An operator lifts a full wafer cassette with one gloved hand by this part, which folds flat on the cassette's top plate when not in use.

- Two fixed clips on the plate hold its ends and let them turn about one front-to-back axis. Each clip's loop has an inside radius of 3 mm at its top, 6.1 mm above the plate. The clips cover 63.8 to 79.8 mm from the middle, one to the front and one to the rear.
- It must not slip out of the clips endways.
- It swings from flat on one side to flat on the other. Folded, it stays within 8.3 mm of the plate, as another cassette stands above.
- Proof load: 150 N upwards at the middle of the grip, without a permanent set.
- Cleanroom use, with washing in water and isopropanol; the joint runs dry.
- 1,500 a year.

One piece of wire can be grip, arms and pivots together. It is 304 stainless, bent in one plane and polished.

The proof load sets the diameter. Between the clips' inner edges the wire works as a beam 127.6 mm long, so 5 mm wire sees 150 × 127.6 / 4 / 12.3 = 390 MPa. Wire of 4.5 mm would see 535 MPa. Bright-drawn wire with 450 MPa yield carries the first and not the second.

All four bends have a centre-line radius of 7.5 mm, one wire diameter inside. That strains the outside by 33%, so the wire must be a forming grade, not spring temper.

The outer bends end 0.3 mm short of the clips. They limit end play, and the loops bear on about 12 mm of straight wire. The ends are chamfered 0.4 mm.

The grip stands 19.5 mm from the axis. Raised and pulled up in the loops, it leaves 20.6 mm for fingers, which is tight in gloves.

The part in OpenSCAD (millimetres):

```openscad
// Handle. A bail whose ends lie on the y axis; folded, its grip is at -x.

$fn = 96;
eps = 0.01;

ROD_D = 5;
ROD_CHAMFER = 0.4;
HANDLE_REACH = 19.5;
ROD_BEND_R = 1.5 * ROD_D;  // inside radius of one diameter, for bright-drawn wire
HANDLE_SPAN = 112;
HANDLE_L = 152;

// Quarter bend about the origin, from +x to +y
module bend() {
    rotate_extrude(angle = 90)
        translate([ROD_BEND_R, 0])
            circle(d = ROD_D);
}

// Straight end with a chamfered tip at the origin, along +y
module rod_end(length) {
    rotate([-90, 0, 0])
        hull() {
            cylinder(d = ROD_D - 2 * ROD_CHAMFER, h = length);
            translate([0, 0, ROD_CHAMFER])
                cylinder(d = ROD_D, h = length - ROD_CHAMFER);
        }
}

// End, two bends and the leg between them, at -y
module side() {
    translate([0, -HANDLE_L / 2, 0])
        rod_end((HANDLE_L - HANDLE_SPAN) / 2 - ROD_BEND_R + eps);

    translate([-ROD_BEND_R, -HANDLE_SPAN / 2 - ROD_BEND_R, 0])
        bend();

    translate([-HANDLE_REACH + ROD_BEND_R - eps, -HANDLE_SPAN / 2, 0])
        rotate([0, 90, 0])
            cylinder(d = ROD_D, h = HANDLE_REACH - 2 * ROD_BEND_R + 2 * eps);

    translate([-HANDLE_REACH + ROD_BEND_R, -HANDLE_SPAN / 2 + ROD_BEND_R, 0])
        rotate([0, 0, 180])
            bend();
}

module handle() {
    union() {
        side();
        mirror([0, 1, 0]) side();

        // grip
        translate([-HANDLE_REACH, 0, 0])
            rotate([-90, 0, 0])
                cylinder(d = ROD_D, h = HANDLE_SPAN - 2 * ROD_BEND_R + 2 * eps, center = true);
    }
}

handle();
```
